Soft pads are wanted for the front prongs of a spectacle clip, two to a clip and 200,000 a year, to press on the wearer's lens with about 1 N without scratching or slipping. Each goes over a nylon tongue 2.6 mm wide, 1.3 thick and 6.5 long, whose last 0.6 mm is a ring of 2.9 x 1.6, and it must stay on by itself. The prong above is 2.8 mm wide and 1.7 thick, centred on the tongue, and has to stand at least 1 mm off the lens so that it clears the rim; skin oil and a damp cloth are part of daily use.

Silicone grips glass and plastic lenses, doesn't scratch, and stands skin oil and wiping. The pad is compression moulded round a core blade, in a mould that parts at its mouth.

It is 4.2 mm deep from front to back, against the prong's 1.7, so the prong stands 1.25 mm off the lens. The width is 3.7 mm.

The bore is 2.35 x 1.05 mm, 0.25 under the tongue each way, and as deep as the tongue is long. The rubber is stretched over the end ring and closes behind it, so neither glue nor a moulded groove is needed. The thinnest wall is 0.65 mm before stretching, at the ends of the bore's floor, where the outside has begun to round. The lower end is closed, 1.2 mm thick, and rounded by 1.4 mm, so it slides over the edge of the spectacles as the clip is lowered.

The part in OpenSCAD (millimetres):

```openscad
// Front tip. Open at z = 0, closed below.

$fn = 96;

// inside the front tips
TONGUE_W = 2.6;
TONGUE_T = 1.3;
TONGUE_LENGTH = 6.5;

FRONT_TIP_W = 3.7;
FRONT_TIP_R = 1.4;
FRONT_TIP_END = 1.2;
FRONT_TIP_T = 4.2;  // stands proud of the prong, which then clears the spectacles' rim
TIP_GRIP = 0.25;  // the bore is so much under the tongue, in width and in thickness

eps = 0.01;

// Upright round post from z = 0, its bottom edge rounded by fillet
module rounded_post(r, h, fillet) {
    rotate_extrude()
        polygon(concat(
            [[0, 0]],
            [for (a = [-90 : 360 / $fn : 0])
                [r - fillet + fillet * cos(a), fillet + fillet * sin(a)]],
            [[r, h], [0, h]]
        ));
}

// Slot along x, length over its round ends
module slot(length, width) {
    hull()
        for (side = [-1, 1])
            translate([side * (length - width) / 2, 0])
                circle(d = width);
}

module tip() {
    height = TONGUE_LENGTH + FRONT_TIP_END;
    hull()
        for (side = [-1, 1])
            translate([0, side * (FRONT_TIP_T - FRONT_TIP_W) / 2, -height])
                rounded_post(FRONT_TIP_W / 2, height, FRONT_TIP_R);
}

module bore() {
    translate([0, 0, -TONGUE_LENGTH])
        linear_extrude(TONGUE_LENGTH + eps)
            slot(TONGUE_W - TIP_GRIP, TONGUE_T - TIP_GRIP);
}

difference() {
    tip();
    bore();
}
```
